This hand lever latches a wagon's drop side to its end panel. It turns through 180 degrees in a bracket on the end panel, whose two 3 mm ears have 7.5 mm holes and measure 25 mm overall. Distances run outward along the pivot from the inner ear's inboard face. A 3 mm stop cam with a 7.1 mm hole is welded on at 25 mm. The side's 3 mm keeper plate follows at 28.4 mm; its slot is 8.6 mm wide, closed below and open above. Raised, the lever lets the keeper pass; hanging, it must hold it against 100 N outward. Inboard of that ear, a wave washer, a washer and an M6 lock nut take up 9.3 mm. A soft tip, 10 mm across with a 6.6 mm bore 20 mm deep, goes on the free end. The panel's face is 15.5 mm behind the pivot. It works in rain, and 60,000 are needed a year.

One bent rod can be pivot, hook and handle. I use 7 mm rod in S235, which fits the ears with 0.5 mm of play. It is zinc plated, since paint would rub off in the bracket.

The inner end is reduced and rolled to M6 over 11.5 mm. The thread starts 0.5 mm inside the inner ear, so both ears bear on plain rod. The 100 N pull is only about 5 MPa in the thread.

The bend has a centre-line radius of 10.5 mm and starts at 28.4 mm, at the keeper's inner face. It therefore lies in the slot, and draws the keeper in as the lever turns down. Raised, the arm points out through the slot's open top.

The arm drops 48 mm, then runs 32 mm at 20 degrees toward the panel. The tip stops just short of the panel's face.

The part in FreeCAD (millimetres):

```python
"""Right lever."""

import math

import FreeCAD as App
import Part
from FreeCAD import Vector

THIN = 3
BRACKET_W = 25
CAM_GAP = 0.4
LEVER_D, LEVER_R, LEVER_THREAD, LEVER_DROP, LEVER_TAIL, LEVER_KINK = 7, 10.5, 11.5, 48, 32, 20
LEVER_NECK = 0.5  # the thread starts just inside the inner ear, so that both ears bear on plain rod
LEVER_OUT = BRACKET_W + THIN + CAM_GAP + LEVER_R  # its bend lies in the keeper's slot, and draws the keeper in as it turns down

kink = math.radians(LEVER_KINK)
start = Vector(LEVER_NECK, 0, 0)

# bend from the ears down into the drop
bend_start = Vector(LEVER_OUT - LEVER_R, 0, 0)
bend_mid = Vector(
    LEVER_OUT - LEVER_R + LEVER_R * math.sin(math.pi / 4),
    0,
    -LEVER_R + LEVER_R * math.cos(math.pi / 4),
)
bend_end = Vector(LEVER_OUT, 0, -LEVER_R)

# kink from the drop into the tail
kink_centre = Vector(LEVER_OUT, LEVER_R, -LEVER_DROP + LEVER_R * math.tan(kink / 2))
kink_start = kink_centre + Vector(0, -LEVER_R, 0)
kink_mid = kink_centre + Vector(0, -math.cos(kink / 2), -math.sin(kink / 2)) * LEVER_R
kink_end = kink_centre + Vector(0, -math.cos(kink), -math.sin(kink)) * LEVER_R
tip = Vector(LEVER_OUT, LEVER_TAIL * math.sin(kink), -LEVER_DROP - LEVER_TAIL * math.cos(kink))

lever_path = Part.Wire(
    [
        Part.LineSegment(start, bend_start).toShape(),
        Part.Arc(bend_start, bend_mid, bend_end).toShape(),
        Part.LineSegment(bend_end, kink_start).toShape(),
        Part.Arc(kink_start, kink_mid, kink_end).toShape(),
        Part.LineSegment(kink_end, tip).toShape(),
    ]
)

profile = Part.Wire(Part.makeCircle(LEVER_D / 2, start, Vector(1, 0, 0)))
rod = lever_path.makePipeShell([profile], True, False)
thread = Part.makeCylinder(3, LEVER_THREAD, start, Vector(-1, 0, 0))

result = rod.fuse(thread).removeSplitter()
Part.show(result)
```
